Design the rear half of the case of a 115 V to 24 V supply that stands beside a pool, IP44, and is carried by hand at about 3 kg. Measure from the middle of its lower rear edge, x sideways, z up. The front half meets it 18 forward, with an outline of 220 x 228, corners of 8 below and 30 above, and a hand hole 138 wide from z = 169 to 202 with corners of 10. Its tongue, 1.1 thick and 2.5 long, lies 1.4 inside the skin and presses on a 2 mm sponge cord. Its six screw bosses end 24 forward at (±88, 200), 54 at (±94, 98) and 48 at (±94, 16), and take 3.5 x 13 screws from behind, each with a sealing washer 7.5 wide and 1 thick. Inside go a power unit with holes at (±86, 38 and 78), a timer board at (11 and 73, 122 and 154) and a fuse holder at (-62, 128), all held by 2.9 x 9.5 screws through 1.6 to 2 mm. Mains stays left of a front wall at x = -42, which begins 52 forward. We need 30,000 a year.

Mains voltage inside calls for a flame-rated plastic, so this half is injection-moulded in PC-ABS V0, drawn straight forward. The rear wall is 2.5 mm. The rim is 4.2 mm, to hold a groove 2 wide and 3.8 deep round the case and again round the hand hole. With the 2.5 mm tongue in it, 1.3 mm is left for the 2 mm cord: a 35 % squeeze.

Six towers reach forward to the front's bosses. They are bored 9.6 from behind, so the screw heads sit deep, each with its sealing washer on a 2.5 mm seat. The bores narrow to 7.8 at the deepest seat, which still lets the 7.5 mm washer in.

Nine posts carry the equipment 10.5 mm forward of the rear face. Their pilot holes are 8.7 deep, enough for the 7.9 mm of screw that enters, and stop 1.8 short of the outside.

A wall at x = -44, propped by two ribs, runs 56 forward. It overlaps the front's wall by 4 mm, which keeps a loose mains wire above the power unit from crossing. But both walls stop at z = 90.5, and the unit ends 46.5 forward, so in front of it the case is open from side to side. Three nylon ties therefore hold the mains cores together, each within 30 mm of the terminals: one on live and neutral at the power unit, one on the four cores at the switch, and one on the fuse's two, which are led together beside the middle of its holder. A core that comes loose then swings 30 mm at most. The unit's mains terminals are 37.5 mm to the left of the wall's line, and the switch's are further, so it can't cross there. At the fuse it stays above z = 128 - 30 = 98, where the walls stop it.

The model, in CadQuery:

```python
"""Supply rear. y = 0 is its rear face, and forward is -y. The power unit, timer board and fuse holder are screwed to it."""

import math
import cadquery as cq

WALL, DRAFT, LEAST_DRAFT = 2.5, 1.0, 0.6
END_PILOT = 2.3
SUPPLY_X = 110
SUPPLY_H = 228
SUPPLY_SPLIT = -18
SUPPLY_GRIP = (69, 169, 202, 10)  # half width, from, to, radius
SUPPLY_SCREWS = [(side * x, z, y) for x, z, y in ((88, 200, -24), (94, 98, -54), (94, 16, -48)) for side in (-1, 1)]  # x, z, y of the joint
STANDOFF_Y, FUSE_AT, BARRIER_X, BARRIER_Y = -10.5, (-62, 128), -44, -56  # a wall from each half parts the mains from the 24 V side
UNIT_Z = 58
UNIT_SIZE = (180, 63, 36)
UNIT_HOLES = [(u * 86, v * 20) for u in (-1, 1) for v in (-1, 1)]
TIMER_AT = (42, 138)
TIMER_HOLES = [(u * 31, v * 16) for u in (-1, 1) for v in (-1, 1)]
CASE_GROOVE = (1.2, 3.2, 3.8)
CASE_RIM = 4.2


def outline(y, half, low, high, lower, upper, grow=0):
    """A rounded rectangle square to y, with its lower and upper corner radii, moved outward by grow."""
    x, bottom, top = half + grow, low - grow, high + grow
    r, s = lower + grow, upper + grow
    return (
        cq.Workplane("XZ", origin=(0, y, 0))
        .moveTo(r - x, bottom)
        .lineTo(x - r, bottom)
        .tangentArcPoint((r, r))
        .lineTo(x, top - s)
        .tangentArcPoint((-s, s))
        .lineTo(s - x, top)
        .tangentArcPoint((-s, -s))
        .lineTo(-x, bottom + r)
        .tangentArcPoint((r, -r))
        .close()
        .val()
    )


def lean(length, draft=DRAFT):
    return abs(length) * math.tan(math.radians(draft))


def prism(start, end, corners, draft, grow=0):
    """The outline extruded along y; a positive draft narrows it toward the end."""
    wires = [outline(start, *corners, grow), outline(end, *corners, grow - lean(end - start, draft))]
    return cq.Workplane(obj=cq.Solid.makeLoft(wires, True))


SUPPLY_OUTLINE = (SUPPLY_X, 0, SUPPLY_H, 8, 30)  # half width, from, to, lower and upper radius


def grip_hole(end, inset, draft=3):
    return prism(SUPPLY_SPLIT, end, (*SUPPLY_GRIP, SUPPLY_GRIP[3]), -draft, inset)


def supply_step(inset, depth, draft):
    """All that lies further than inset from the case's skin, just behind the joint."""
    end = SUPPLY_SPLIT + depth
    return prism(SUPPLY_SPLIT, end, SUPPLY_OUTLINE, draft, -inset).cut(grip_hole(end, inset, draft))


def supply_band(outer, inner, depth):
    """A tongue or a groove, round the case and round its hand hole."""
    return supply_step(outer, depth, DRAFT).cut(supply_step(inner, depth, -DRAFT))


BARRIER_LOW = UNIT_Z + UNIT_SIZE[1] / 2 + 1  # further down, ties keep the mains cores on their side


def supply_rear_form(inset=0, floor=0):
    return (
        prism(SUPPLY_SPLIT, -floor, SUPPLY_OUTLINE, DRAFT, -inset)
        .faces(">Y")
        .edges()
        .fillet(5 - floor)
        .cut(grip_hole(5, inset))
    )


posts = [FUSE_AT, *[(TIMER_AT[0] + x, TIMER_AT[1] + z) for x, z in TIMER_HOLES], *[(x, UNIT_Z + z) for x, z in UNIT_HOLES]]
top = SUPPLY_GRIP[1] - CASE_RIM + 0.2

case = supply_rear_form().cut(supply_rear_form(CASE_RIM, WALL)).cut(supply_band(*CASE_GROOVE))

for x, z, y in SUPPLY_SCREWS:
    case = (
        case.union(cq.Workplane("XZ", origin=(x, -1, z)).circle(13.6 / 2).extrude(-1 - y, taper=DRAFT))
        .cut(cq.Workplane("XZ", origin=(x, 0, z)).circle(9.6 / 2).extrude(-y - WALL, taper=DRAFT))
        .cut(cq.Workplane("XZ", origin=(x, y + WALL, z)).circle(3.9 / 2).extrude(WALL))
    )

case = case.union(
    cq.Workplane("XZ", origin=(0, -1, 0)).pushPoints(posts).circle(6.4 / 2).extrude(-1 - STANDOFF_Y, taper=DRAFT)
).cut(
    cq.Workplane("XZ", origin=(0, -1.8, 0)).pushPoints(posts).circle(END_PILOT / 2).extrude(-1.8 - STANDOFF_Y)
)

barrier = (
    cq.Workplane("XZ", origin=(BARRIER_X, -1, (BARRIER_LOW + top) / 2))
    .rect(2 * 1.15, top - BARRIER_LOW)
    .extrude(-1 - BARRIER_Y, taper=LEAST_DRAFT)
    .intersect(
        cq.Workplane("YZ", origin=(BARRIER_X - 2, 0, 0))
        .polyline([(0, BARRIER_LOW), (0, top), (-34, top), (BARRIER_Y, top - 9), (BARRIER_Y, BARRIER_LOW)])
        .close()
        .extrude(4)
    )
)
ribs = (
    cq.Workplane("XZ", origin=(0, -1, 0))
    .pushPoints([(BARRIER_X + 4, z) for z in (105, 145)])
    .rect(8, 2)
    .extrude(39, taper=LEAST_DRAFT)
)

result = case.union(barrier).union(ribs)
```
